This part is the floor and side walls of the IP65 box on top of a solar cleaning beam; end walls 161.6 mm high close it 667 mm apart over their outer faces, and a lid presses 10 mm wide foam on its rim. The lid's skirts hang 516 mm apart, with latch barrels that reach 6 mm inward and catch on 5 mm thick keepers on this part's walls, one in the middle of the left and two on the right at y = ±230 (y along the box from the floor's centre, x across). Each keeper has two M4 threads, 138.5 and 149.5 mm above the floor's underside, at y = 4 on the left and at y = -234 and 226 on the right. Below, M6 nuts wait at x = ±185, y = -216.5 and 253.5, for screws with bonded sealing washers under their heads; inside go an electronics plate on M5 at (±188, 90 ± 123) and a battery strap on M5 at (±148, -160). Nine M16 cable glands lead down into the beam near both ends, beside an M12 vent.

Every cable goes through the floor, where the beam shelters it. The nine glands stand in two rows near the ends, at y = -285 and 298, and the vent is at y = 290. The side walls have only the keepers' small screw holes, and those lie behind the lid's skirts.

The part is a trough folded from 1.5 mm 5052. Its end walls are welded on, and then it is powder-coated. The top edges turn 14 mm inward as a seat for the foam.

Its width follows from the latches. Each side needs 6 mm for the barrel, 0.5 mm of play and 5 mm for the keeper, so the walls stand 11.5 mm inside the skirts and the box is 493 mm wide.

The M6 screws pass through plain 6.6 mm holes into the beam. The electronics and the battery strap use pressed-in standoffs and nuts, as the sheet is too thin to tap.

The model, in build123d:

```python
"""Control box."""

import math
from build123d import *

X, Y, Z = Vector(1, 0, 0), Vector(0, 1, 0), Vector(0, 0, 1)
SIDES = (-1, 1)
SKIN = 1.5
DECK = 2
SHEET = 3
STRONG = 5
PLATE = 10
BEND_R = {SKIN: 2, DECK: 2, SHEET: 4, STRONG: 7.5}
CLEAR = {3: 3.4, 4: 4.5, 5: 5.5, 6: 6.6, 8: 9, 10: 11, 12: 13.5}
CLINCH = {4: (5.4, 7.9, 2), 5: (6.4, 8.7, 2), 6: (8.7, 11, 4)}  # hole, body, height
STANDOFF = {3: (4.2, 10), 5: (7.1, 10)}  # hole, length
MODULE_L = 2094
MODULE_GAP = 12
SPAN = 2 * MODULE_L + MODULE_GAP
MID_Y = SPAN / 2
BEAM_HALF = 258
BEAM_TOP = 155
FRAME_TOP = BEAM_TOP - SKIN
MID_PLATE_Y = MID_Y + 5
RIB_Y = (470, 940, 1655, MID_PLATE_Y + PLATE, 2680, 3250, 3700)
WAY_X = 130
BOX_SCREW_X, BOX_SCREW_Y = 185, 20
BOX_Y, BOX_TOP, BOX_HALF, RIM = (373, 1040), 322, 246.5, 14
GASKET_GAP = 5.4
BOX_L, BOX_H = BOX_Y[1] - BOX_Y[0], BOX_TOP - SKIN - GASKET_GAP - FRAME_TOP
BOX_CENTRE = Vector(0, sum(BOX_Y) / 2, FRAME_TOP)
BOX_BOLTS = [(s * BOX_SCREW_X, y + BOX_SCREW_Y - BOX_CENTRE.Y) for s in SIDES for y in RIB_Y[:2]]
LID_HALF = BEAM_HALF + SKIN
LATCH_Z, LATCHES = 275, ((-1, 0), (1, -230), (1, 230))  # side and place along it
LATCH_BOLTS = ((17, 4), (28, 4))
BOX_GEAR = (0, 90)
BOX_BATTERY = (0, -160)
BOX_VENT = (0, 290)
BOX_GLANDS = [*((x, -285) for x in (-150, -110, 110, 150)), *((x, 298) for x in (-150, -110, WAY_X, -70, -190))]
GLAND_HOLE = 16.3
STUD_HOLE = 12.3
STRAP_BOLTS = 296
GEAR_BOLTS = [(sx * 188, sy * 123) for sx in SIDES for sy in SIDES]


def spot(origin, z=Z, x=None):
    """A place whose z axis points along z."""
    return Location(Plane(origin, x_dir=x, z_dir=z))


def point(frame, at):
    return (frame * Pos(Vector(at))).position


def heading(frame, way):
    return point(frame, way) - frame.position


def folded(plane, points, t):
    """The section of folded sheet: one face runs through the points, and the metal lies to their left."""
    line = [Vector(p) for p in points]
    ways = [(b - a).normalized() for a, b in zip(line, line[1:])]
    with BuildSketch(plane) as sketch:
        with BuildLine():
            for shift in (0, t):
                last = line[0] + Z.cross(ways[0]) * shift
                for corner, a, b in zip(line[1:], ways, ways[1:]):
                    left = a.cross(b).Z > 0
                    back = (BEND_R[t] + t * left) * math.tan(math.radians(a.get_angle(b)) / 2)
                    start, end = corner - a * back + Z.cross(a) * shift, corner + b * back + Z.cross(b) * shift
                    Line(last, start)
                    TangentArc(start, end, tangent=a)
                    last = end
                Line(last, line[-1] + Z.cross(ways[-1]) * shift)
            for end, way in ((line[0], ways[0]), (line[-1], ways[-1])):
                Line(end, end + Z.cross(way) * t)
        make_face()
    return sketch.sketch


def pull(sketch, axis, start, end, mode=Mode.ADD):
    extrude(Pos(axis * start) * sketch, end - start, dir=axis, mode=mode)


def pins(d, length, points, axis=Z, mode=Mode.ADD):
    with Locations(*(spot(p, axis) for p in points)):
        Cylinder(d / 2, length, align=(Align.CENTER, Align.CENTER, Align.MIN), mode=mode)


def holes(d, depth, points, axis=Z):
    pins(d, depth, points, axis, Mode.SUBTRACT)


def trough(half, height, length):
    """Open along Y, with its underside on z = 0."""
    pull(folded(Plane.XZ, [(RIM - half, height), (-half, height), (-half, 0), (half, 0), (half, height), (half - RIM, height)], SKIN), Y, SKIN - length / 2, length / 2 - SKIN)


def floor_holes(gear, battery):
    holes(STANDOFF[5][0], SKIN, [(gear[0] + x, gear[1] + y, 0) for x, y in GEAR_BOLTS])
    holes(CLINCH[5][0], SKIN, [(battery[0] + s * STRAP_BOLTS / 2, battery[1], 0) for s in SIDES])


LATCH_AT = [spot((s * LID_HALF, y, LATCH_Z - FRAME_TOP), X * s, Z) for s, y in LATCHES]
LATCH_WALL = BOX_HALF - LID_HALF

with BuildPart() as box:
    trough(BOX_HALF, BOX_H, BOX_L)
    floor_holes(BOX_GEAR, BOX_BATTERY)
    holes(CLEAR[6], SKIN, BOX_BOLTS)
    holes(GLAND_HOLE, SKIN, BOX_GLANDS)
    holes(STUD_HOLE, SKIN, [BOX_VENT])
    for at in LATCH_AT:
        holes(CLEAR[4], SKIN, [point(at, (x, y, LATCH_WALL)) for x, y in LATCH_BOLTS], -heading(at, Z))

result = box.part
```
